- Carries a painting robot's wrist and houses its drive shafts and paint hoses. Stations in mm from the elbow axis.
- At 300: the elbow housing's face, with a 280 bore free for 4.3 outside a 260 circle, twelve M10 threads on a 318 circle, and an 8 mm dowel between two of them, straight below the middle, standing 10 proud.
- At 1,050: the wrist's 250 flange, with a spigot 213.85 across and 32 long, twelve M6 screws on a 234 circle and, between two of them and straight below the middle, a hole for a 6 mm dowel that the forearm carries.
- Inside: three 30 mm shafts, 82.5 from the middle and 120° apart, one of them straight below it.
- On top, at 890: a hose opening of 150 × 64 under a 190 × 104 plate, 140 above the middle, with six M5 screws at 0 and ±70 along, ±42 across.
- Load at 1,050: 550 N and 250 N m; three times that in motion.
- Paint and thinner; 600 a year.

The forearm itself weighs about 15 kg, or 150 N at 0.33 m. The moment at the root is 3 × (250 + 550 × 0.72 + 150 × 0.33) = 2,090 N m. A 290 mm tube with a 7 mm wall sees 4.9 MPa there. Stress doesn't set the wall, so I take about 7 mm, which a sand mould fills over this length.

A356 keeps the arm light. Casting gives the taper, both flanges and the hose pad in one piece, where a tube would need three welded on. It is cast lying, round a core.

The tube narrows from 290 to 242 mm. At the wrist end the bore is 208 mm, which leaves 6.5 mm beside the shafts. The root has an 18 mm flange and a 4 mm spigot. The other end is bored to 214 mm, 33 deep, to guide the wrist as it slides in.

The root dowel enters a radial slot, so it only sets the angle. The hose pad is cored from inside to a 14 mm land, enough for 9 mm of M5 thread without breaking through.

The part in build123d (millimetres):

```python
"""Forearm. z runs from the elbow axis toward the wrist; x points down, so the hose pad on top is at -x."""

import math
from collections import namedtuple
from functools import cache
from types import SimpleNamespace as Sizes
from build123d import *

class R(float):
    """A corner's radius in an outline; a plain number in that place is a chamfer."""


Holes = namedtuple("Holes", "name places kind size depth spot", defaults=[None])  # spot: diameter and depth of the seat under a screw's head
BLIND = ("tap", "ream", "ream to the point")  # the other kinds of hole go through
Pad = namedtuple("Pad", "face size sunk taper bevel", defaults=[0])  # a drafted boss: wide, long and corner radius at its foot, which lies so far under its face; a bevel runs round that face
Seat = namedtuple("Seat", "name face d depth cored corner", defaults=[0, 0])  # a bored step; cored: the opening that it starts from; corner: the radius at its floor
Slot = namedtuple("Slot", "face width depth length")  # round-ended, about the face's origin and along its x


def top(z, x=0, y=0):
    """A face that looks along +z."""
    return Pos(x, y, z)


def under(z, x=0, y=0):
    """A face that looks along -z."""
    return Pos(x, y, z) * Rot(180, 0, 0)


def point(at, x=0, y=0, z=0):
    return (at * Pos(x, y, z)).position


def way(at, x=0, y=0, z=1):
    return point(at, x, y, z) - at.position


def circle_of(face, count, pcd, first=None):
    """Places evenly round a circle on a face; they straddle the x axis unless the first angle is given."""
    first = 180 / count if first is None else first
    return [face * Rot(0, 0, first + 360 * k / count) * Pos(pcd / 2, 0, 0) for k in range(count)]


def spots(face, points):
    return [face * Pos(x, y, 0) for x, y in points]


PITCH = {3: 0.5, 4: 0.7, 5: 0.8, 6: 1, 8: 1.25, 10: 1.5, 12: 1.75, 16: 2}  # ISO 261
CLEAR = {3: 3.4, 4: 4.5, 5: 5.5, 6: 6.6, 8: 9, 10: 11, 12: 13.5, 16: 17.5}  # ISO 273
DRILL_POINT, REAM_STOCK, LEAD_IN, BREAK = 118, 0.25, 1, 0.5
RIM_DOWEL = (8, 20)
PILOT_PLAY = 0.15
DOWEL_PLAY, DOWEL_FLOAT = 0.02, Sizes(plate=1, casting=4)  # a dowel that only clocks stands in a radial slot, so much wider and longer than itself
CAST_FILLET = 3


def beside(face, screws):
    """A dowel's place on a circle of screws, half way between two of them."""
    return circle_of(face, 1, screws[1], 0)


def clocking_slot(place, dowel, depth, more):
    """It points at the spigot or dowel that centres the piece, so their distance needn't agree."""
    return Slot(place, dowel[0] + DOWEL_PLAY, depth, dowel[0] + more)


def flange_slot(face, screws, dowel):
    """In a casting's face, for the free half of the dowel that is pressed into the other piece."""
    return clocking_slot(beside(face, screws)[0], dowel, dowel[1] / 2 + 1, DOWEL_FLOAT.casting)


ELBOW_FRONT = 300
FRONT_D = 344
ROOT_SCREWS = (12, 318, 10, 35)
ROOT_SPIGOT = (280, 4)
FOREARM_END, ROOT_FLANGE, WRIST_D, WRIST_SCREWS, WRIST_SPIGOT = 1050, 18, 250, (12, 234, 6, 25), (214, 32)  # the spigot guides the wrist before its splines meet
ROOT_R, NECK_SPIGOT_R = ((spigot[0] - PILOT_PLAY) / 2 for spigot in (ROOT_SPIGOT, WRIST_SPIGOT))
FOREARM_OUTSIDE = [(0, ELBOW_FRONT - ROOT_SPIGOT[1]), (ROOT_R, ELBOW_FRONT - ROOT_SPIGOT[1], LEAD_IN), (ROOT_R, ELBOW_FRONT), (FRONT_D / 2, ELBOW_FRONT),
                   (FRONT_D / 2, ELBOW_FRONT + ROOT_FLANGE), (148, ELBOW_FRONT + ROOT_FLANGE), (148, 324), (145, 332, R(20)), (141, 620, R(2000)), (121, 1010, R(30)),
                   (WRIST_D / 2, 1022, R(10)), (WRIST_D / 2, FOREARM_END), (0, FOREARM_END)]
FOREARM_ROOM = [(0, 290), (131, 290), (131, 318, R(10)), (138, 334, R(20)), (134, 620, R(2000)), (114.5, 990, R(10)), (104, 1010, R(10)), (104, FOREARM_END + 1), (0, FOREARM_END + 1)]
HOSE_PLATE = Sizes(face=Pos(-140, 0, 890) * Rot(0, -90, 0), w=190, h=104, r=26, t=3, opening=(150, 64, 14), plugs=[(-36, 0), (36, 0)], plug=(25, 32),
                   screws=[(x, y) for x in (-70, 0, 70) for y in (-42, 42)])  # where paint hoses enter the forearm, on their way to the wrist's bore
HOSE_PAD = Pad(HOSE_PLATE.face, (HOSE_PLATE.w + 12, HOSE_PLATE.h + 12, HOSE_PLATE.r + 6), 34, 5)
HOSE_PAD_WALL, HOSE_PAD_LAND = 7, 14  # it is cored from inside
FOREARM_SEATS = [Seat("wrist spigot", top(FOREARM_END), WRIST_SPIGOT[0], WRIST_SPIGOT[1] + 1, 208)]
FOREARM_SLOT = flange_slot(under(ELBOW_FRONT), ROOT_SCREWS, RIM_DOWEL)
FOREARM_HOLES = [Holes("root screws", circle_of(under(ELBOW_FRONT), *ROOT_SCREWS[:2]), "clear", 10, ROOT_FLANGE),
                 Holes("wrist screws", circle_of(top(FOREARM_END), *WRIST_SCREWS[:2]), "tap", 6, 14),
                 Holes("wrist dowel", beside(top(FOREARM_END), WRIST_SCREWS), "ream", 6, 10),
                 Holes("hose plate screws", spots(HOSE_PLATE.face, HOSE_PLATE.screws), "tap", 5, 9)]


def sketch(points, plane=Plane.XZ):
    """A closed outline through (u, v) or (u, v, corner)."""
    with BuildSketch(plane) as s:
        Polygon(*[p[:2] for p in points], align=None)
        for u, v, corner in (p for p in points if len(p) > 2):
            vertex = s.vertices().sort_by_distance((u, v, 0))[0]
            fillet(vertex, corner) if isinstance(corner, R) else chamfer(vertex, corner)
    return s.sketch


def spun(points, at=Pos()):
    """An outline of (radius, z) turned about z, at a place."""
    with BuildPart() as p:
        revolve(sketch(points), Axis.Z)
    return at * p.part


def slab(w, h, r, z0, z1, at=Pos(), taper=0, bevel=0):
    """A rounded block from z0 to z1, narrowing toward z1 by its taper; a bevel runs round its top."""
    less = lambda z: abs(z - z0) * math.tan(math.radians(taper))
    with BuildPart() as p:
        for z, cut in ((z0, 0), *[(z1 - bevel, less(z1 - bevel))] * bool(bevel), (z1, less(z1) + bevel)):
            with BuildSketch(Plane.XY.offset(z)):
                RectangleRounded(w - 2 * cut, h - 2 * cut, r - cut)
        loft(ruled=True)
    return at * p.part


def pad(s):
    return slab(*s.size, -s.sunk, 0, s.face, s.taper, s.bevel)


def pad_size(s, z=0, inset=0):
    """Wide, long and corner radius of a pad at a level, so far inside its drafted flanks."""
    less = (s.sunk + z) * math.tan(math.radians(s.taper)) + inset
    return s.size[0] - 2 * less, s.size[1] - 2 * less, s.size[2] - less


def pad_room(s, wall, land):
    """The pocket that cores a pad out from behind; it leaves a wall at the flanks and a land under the face."""
    foot = -s.sunk - wall
    with BuildPart() as p:
        add(slab(*pad_size(s, foot, wall), foot, -land, taper=s.taper))
        fillet(p.faces().sort_by(Axis.Z)[-1].edges(), CAST_FILLET)
    return s.face * p.part


def thread_of(size):
    return size if isinstance(size, tuple) else (size, PITCH[size])


def drill_of(h):
    """The drill of a row of holes, and how deep its full diameter goes."""
    if h.kind.startswith("tap"):
        d, pitch = thread_of(h.size)
        return round((d - pitch) * 20) / 20, h.depth + 2 * pitch * (h.kind == "tap")
    if h.kind.startswith("ream"):
        return round(h.size) - REAM_STOCK, h.depth + (h.kind == "ream")
    return CLEAR[h.size], h.depth


def drill(*rows):
    """Cuts rows of holes in the piece that is being built."""
    for h in rows:
        d, deep = drill_of(h)
        size = d if h.kind == "clear" else thread_of(h.size)[0] if h.kind.startswith("tap") else h.size
        mouth = [(0, 3), (h.spot[0] / 2, 3), (h.spot[0] / 2, -h.spot[1]), (size / 2, -h.spot[1])] if h.spot else [(0, 0.2), (size / 2, 0.2)]
        if h.kind in BLIND:
            end = [(size / 2, -h.depth), *((d / 2, -z) for z in sorted({h.depth, deep})), (0, -deep - d / 2 / math.tan(math.radians(DRILL_POINT / 2)))]
        else:
            end = [(size / 2, -h.depth - 0.2), (0, -h.depth - 0.2)]
        tool = spun(mouth + end)
        add([at * tool for at in h.places], mode=Mode.SUBTRACT)


def bore(*seats):
    """Cuts bored steps, each with its lead-in, in the piece that is being built."""
    for s in seats:
        r, corner = s.d / 2, [R(s.corner)] if s.corner else []
        add(spun([(0, BREAK), (r + 2 * BREAK, BREAK), (r, -BREAK), (r, -s.depth, *corner), (0, -s.depth)], s.face), mode=Mode.SUBTRACT)


def slot(*slots):
    """Cuts slots in the piece that is being built."""
    for s in slots:
        extrude(s.face * top(-s.depth) * slot_outline(s), s.depth + 1, dir=way(s.face), mode=Mode.SUBTRACT)


def slot_outline(s):
    with BuildSketch() as outline:
        SlotOverall(s.length, s.width)
    return outline.sketch


@cache
def forearm_room():
    with BuildPart() as p:
        revolve(sketch(FOREARM_ROOM), Axis.Z)
        add([slab(*HOSE_PLATE.opening, -40, 1, HOSE_PLATE.face), pad_room(HOSE_PAD, HOSE_PAD_WALL, HOSE_PAD_LAND)])
    return p.part


with BuildPart() as p:
    revolve(sketch(FOREARM_OUTSIDE), Axis.Z)
    add(pad(HOSE_PAD))
    add(forearm_room(), mode=Mode.SUBTRACT)
    bore(*FOREARM_SEATS)
    drill(*FOREARM_HOLES)
    slot(FOREARM_SLOT)

result = p.part
```
